- Guides a small steel sensor target under a gripper jaw, so that a fitter can shift the switching point from outside.
- Datum: x from the jaw's outer end, outward positive; z from the jaw's sole, which slides on a fixed floor.
- Jaw: channel 10 wide and 6.4 high, 27.5 deep inward; side grooves 12 wide from z 2 to 4, 25 deep.
- Target: 6 x 6 x 4.5, underside at z 0.6, its centre moving from x -17.5 to -1.5. It must not turn.
- Adjusting screw: M2.5 x 30 along x at z 3.2, head outside; a nut and friction ring need the channel's last 5 mm.
- An M5 screw with a chamfered Ø3.8 tip comes down at x -16 to peg the holder.
- An inductive sensor looks up from below and must see only the target.
- Light loads, grease, -5 to 60 °C. 2,000 a year.

An inductive sensor ignores plastic, and acetal slides well against the target, so the holder is acetal. At 2,000 a year a simple mould is reasonable if it needs no side cores. The target's track is therefore open below and drafted 0.5°, and the two Ø2.6 screw bearings are drilled in line afterwards.

The track is 22 mm long: 16 of travel plus the 6 mm target. Its 6.2 mm width keeps the target from turning. End walls of about 2 mm carry the screw.

The shank is 9.8 wide and 5.6 high, clear of the floor by 0.6. Ribs 11.7 wide hang it in the jaw's grooves. A head 3.3 long stops against the jaw's end, and a countersunk hole in the roof takes the peg screw's tip. The ribs have 0.15 a side, so any gate mark on them must be trimmed flush.

The part in CadQuery (millimetres):

```python
"""Target holder."""

import math

import cadquery as cq

JAW_STROKE = 10
EDGE = 0.3  # broken edges and lead-ins
BODY_L = 100
BASE_L = 81
JAW_END = BODY_L / 2
PAD_L = 12
KEY_W = 8
KEY_X = JAW_END - PAD_L - KEY_W / 2
CHANNEL_W, CHANNEL_H = 10, 6.4
GROOVE_Z = 2
TARGET_L, TARGET_W, TARGET_H = 6, 6, 4.5
TARGET_Z = 0.6  # underside of target and holder; a flush sensor of 1.5 or 2 range is set 1 below it
TARGET_ROOM = 0.2
HOLDER_W, HOLDER_H, HOLDER_OUT = CHANNEL_W - TARGET_ROOM, CHANNEL_H - TARGET_ROOM - TARGET_Z, 3.3
HOLDER_IN, HOLDER_LEAD = 22.5, 0.5
TRACK_L, TRACK_W, TRACK_H = JAW_STROKE + 2 * TARGET_L, TARGET_W + TARGET_ROOM, TARGET_H + TARGET_ROOM / 2
TRACK_DRAFT, TRACK_R = 0.5, 0.3
RIB_W, RIB_H, RIB_RUN = 11.7, 1.8, 3
ADJUSTER_Z = 3.2
ADJUSTER_HOLE_D = 2.6
LOCK_SCREW = 5
LOCK_TIP_D = 3.8
BRACKET_T = 10
SENSOR_X = (BASE_L + BRACKET_T) / 2
TRACK_X = SENSOR_X - JAW_STROKE / 2  # middle of the target's track


def both_sides(half):
    """The outline that has these corners on one side of the X axis."""
    return half + [(x, -y) for x, y in reversed(half)]


def target_track():
    """The room in the holder, open below, in which the target runs."""
    spread = 2 * TRACK_H * math.tan(math.radians(TRACK_DRAFT))
    return (
        cq.Workplane("XY", origin=(TRACK_X - JAW_END, 0, 0))
        .rect(TRACK_L + spread, TRACK_W + spread)
        .extrude(TRACK_H, taper=TRACK_DRAFT)
        .faces(">Z").edges("|X").fillet(TRACK_R)
    )


drilled = True

# x from the jaw's end, z from the holder's underside
root = (HOLDER_LEAD - HOLDER_IN, HOLDER_W / 2)

# Shank, and a head that stops against the jaw's end
holder = (
    cq.Workplane("XY")
    .polyline(both_sides([(HOLDER_OUT, RIB_W / 2), (0, RIB_W / 2), (0, HOLDER_W / 2), root,
                          (-HOLDER_IN, HOLDER_W / 2 - HOLDER_LEAD)]))
    .close()
    .extrude(HOLDER_H)
    .edges("|Z and >X").fillet(HOLDER_LEAD)
    .faces(">Z").edges().fillet(EDGE)
)

# Ribs for the jaw's grooves
ribs = (
    cq.Workplane("XY", origin=(0, 0, GROOVE_Z - TARGET_Z))
    .polyline(both_sides([(0, RIB_W / 2), (RIB_RUN - HOLDER_IN, RIB_W / 2), root]))
    .close()
    .extrude(RIB_H)
)
holder = holder.union(ribs)

# Track for the target, the seat for the lock screw's tip and the adjusting screw's bearings
holder = (
    holder.cut(target_track())
    .faces(">Z").workplane(origin=(KEY_X - JAW_END, 0, 0))
    .cskHole(LOCK_TIP_D, LOCK_SCREW, 90)
)
if drilled:
    holder = holder.cut(
        cq.Workplane("YZ", origin=(0, 0, ADJUSTER_Z - TARGET_Z))
        .circle(ADJUSTER_HOLE_D / 2)
        .extrude(2 * HOLDER_IN, both=True)
    )

result = holder
```
